- Job: cool a video processor that gives off 1.5 W inside a quadcopter's body, in a light draught along the craft.
- Datum: z = 0 on the circuit board's top, x and y from the chip's centre; y runs along the craft.
- Chip: 10 x 10 mm, 1 mm high. A soft thermal pad of 3 W/mK and 1 mm free thickness lies on it and wants about 0.2 mm of squeeze.
- Two 1.7 mm screws come down through the board at x ±11.5, y 0, into bosses below. Their heads are 3.2 mm across.
- The board ends at x ±14.5. Wires cross 10 mm above it.
- Air up to 40 °C outside the craft.
- Yearly need: 50,000.

A constant section suits both the draught and the cost, so I extrude aluminium 6063-T6, saw it to 20 mm, drill two holes and anodise it black.

The section is a bridge on two feet. Its underside is at z 1.8, which squeezes the pad to 0.8 mm. The pad then costs 0.0008 / (3 × 0.0001) × 1.5 = 4 °C. The feet, 1 mm thick, stand on the board, so the screws cannot crush the chip.

Six fins, 4 mm high and 1.1 mm thick at the root, run along the draught. They raise the surface exposed from above from about 650 to 1,590 mm². Their tips are at z 7, 3 mm below the wires.

The legs stand 9.35 mm from the centre at most, which leaves 0.55 mm beside the screw heads. The chip's final temperature is still to be tested.

The part in build123d (millimetres):

```python
"""Heat sink."""

from build123d import *

FLIGHT_SCREWS = [(11.5, -28), (11.5, 5.5)]
CHIP_H = 1
PAD_H = 1
SINK_LENGTH = 20
SINK_HALF = 14.3
SINK_FIN = 4


def flipped(corners):
    return [(-c[0], *c[1:]) for c in reversed(corners)]


def both(half):
    """A whole outline from its half on the +x side."""
    return half + flipped([c for c in half if c[0]])


def pairs(spots):
    return [(side * x, y) for x, y in spots for side in (1, -1)]


FRONT = Plane.XZ  # outlines (x, z), drawn along -y


def sink_section():
    """Corners (x, z) of the extrusion: a finned bridge over the chip, on two feet."""
    under, foot = CHIP_H + PAD_H - 0.2, FLIGHT_SCREWS[0][0] - 2.2
    top, edge = under + 1.2, foot - 1.2
    fins = [corner for x in (foot - 0.5, 5.3, 1.8) for corner in ((x + 0.55, top), (x + 0.45, top + SINK_FIN), (x - 0.45, top + SINK_FIN), (x - 0.55, top))]
    return both([(edge, under), (edge, 0), (SINK_HALF, 0), (SINK_HALF, 1), (foot + 0.05, 1), *fins])


with BuildPart() as sink:
    with BuildSketch(FRONT):
        Polygon(*sink_section(), align=None)
    extrude(amount=SINK_LENGTH / 2, both=True)
    with Locations(*pairs([(FLIGHT_SCREWS[0][0], 0)])):
        Hole(1)

result = sink.part
```
